Each shoulder and elbow cover on our robot arm has a round hole over the joint, 48 mm across and opening outward by 1.5° a side. We need something to close it: four an arm, 4,000 a year.

Take the cover's outer face as z = 0. The face is flat to 61 mm across, and the cover is 1.8 mm thick. Under the hole, on one side of each joint, stands a round rim 43.2 mm across that ends at z = -0.5. Inside the rim a spiral of thin cable ribbons winds and unwinds, and this part is its ceiling, so it must be smooth and flat there.

The part turns with the cover and sees only knocks and hands. It shows on the outside of the arm.

A flat disc with a locating ring covers all of this, and at 4,000 a year a small two-part mould makes it. PC-ABS bonds well and stands up to knocks.

The disc is 58 mm across and 1.4 mm thick. It overlaps the hole by 5 mm all round, which gives over 800 mm² for adhesive and stays on the flat of the cover. With no screws, nothing reaches into the spiral's room.

The ring underneath centres the disc in the hole with about 0.15 mm of play a side. It is 1.5 mm deep, less than the cover's thickness. Its inner radius of 23.1 mm passes outside the 21.6 mm rim with 1.5 mm to spare. It thins from 0.8 mm at the root to 0.6 mm at the tip, so it leaves the mould freely.

The ring is this thin because the face above it shows. Its root is 57% of the disc's thickness, where about 60% is the most that PC-ABS takes without a sink mark. A root of 1.2 mm would be 86%, and the ring would show through as a faint circle on the outside.

Within the ring the underside is plain and flat, 0.5 mm above the rim. The outer edge is rounded by 0.8 mm for the hand.

The part in FreeCAD (millimetres):

```python
"""Joint cap."""

import FreeCAD as App
import Part
from FreeCAD import Vector

window_d = 48
joint_cap_d, joint_cap_t = 58, 1.4


def turned(profile):
    """Revolves a closed list of (radius, z)."""
    points = [Vector(r, 0, z) for r, z in profile]
    half = Part.Face(Part.makePolygon(points + points[:1]))
    return half.revolve(Vector(0, 0, 0), Vector(0, 0, 1), 360)


# the ring's root is 0.8 thick, so that no sink mark shows on the disc
cap = turned([(0, 0), (window_d / 2 - 0.9, 0), (window_d / 2 - 0.8, -1.5), (window_d / 2 - 0.2, -1.5), (window_d / 2 - 0.1, 0),
              (joint_cap_d / 2, 0), (joint_cap_d / 2 - 0.1, joint_cap_t), (0, joint_cap_t)])
rim = [e for e in cap.Edges
       if isinstance(e.Curve, Part.Circle) and abs(e.CenterOfMass.z - joint_cap_t) < 0.01]
cap = cap.makeFillet(0.8, rim)

result = cap
Part.show(result)
```
